Inside each thruster pod a motor stator rests on a bulkhead, and something has to hold both down. That is this part; 800 a year.

All depths are from the pod's mouth. The pod is 6061, with a female M36 x 1.5 thread from 8 to 21.5 mm. The stator's 34 mm steel stack ends at 19 mm, and its windings stand 3.5 mm proud of that, up to 30 mm across. A loose 2 mm dowel lies half in the stack and half in the pod, on the 34 mm circle; it must not work its way out. The dowel takes the motor's torque. The shaft cartridge, screwed in later, ends at 14 mm, and its 22 mm rotor passes through the middle.

The space is dry unless a seal fails; water at 5 bar then pushes the bulkhead further onto its shoulder. A depot must be able to undo the part through the pod's mouth.

With torque on the dowel and flood pressure on the shoulder, only a steady clamp is left to provide. A threaded ring gives that in the 5 mm between stack and cartridge.

It is 4.5 mm thick, about three turns of M36 x 1.5, and leaves 0.5 mm to the cartridge. The bore of 30.8 mm clears the windings by 0.4 mm all round and still covers a 1.3 mm wide band of the steel stack. The ring reaches out past the 34 mm circle, so it also shuts the dowel in.

Two slots across the outer face, 4 mm wide and 1.5 deep, take a tube key through the pod's mouth. They leave 3 mm of ring beneath them. A drop of low-strength threadlocker keeps the ring from backing off, and still lets the key undo it.

I turn it from 6061-T6 tube, which wastes little metal and expands with the pod's thread. The slots are milled while the ring sits in a threaded bush.

The model, in FreeCAD:

```python
"""Stator ring. z = 0 is the face on the stator's stack, 19 mm below the pod's mouth; z runs toward the mouth."""

import FreeCAD as App
import Part
from FreeCAD import Vector

POD_THREAD = 36
STATOR_RING, STATOR_RING_BORE, KEY_SLOT, KEY_SLOT_DEPTH = 4.5, 30.8, 4, 1.5  # clamps stator and bulkhead; two slots for a tube key


def half_section(*corners):
    """Half the section of a round piece, through corners (diameter, z)."""
    points = [Vector(d / 2, 0, z) for d, z in corners]
    return Part.Face(Part.makePolygon(points + points[:1]))


ring = half_section(
    (STATOR_RING_BORE, 0.3),
    (STATOR_RING_BORE + 2 * 0.3, 0),
    (POD_THREAD - 2 * 0.6, 0),
    (POD_THREAD, 0.6),
    (POD_THREAD, STATOR_RING),
    (STATOR_RING_BORE, STATOR_RING),
).revolve(Vector(0, 0, 0), Vector(0, 0, 1), 360)
ring = ring.cut(Part.makeBox(2 * POD_THREAD, KEY_SLOT, KEY_SLOT_DEPTH,
                             Vector(-POD_THREAD, -KEY_SLOT / 2, STATOR_RING - KEY_SLOT_DEPTH)))

result = ring
Part.show(result)
```
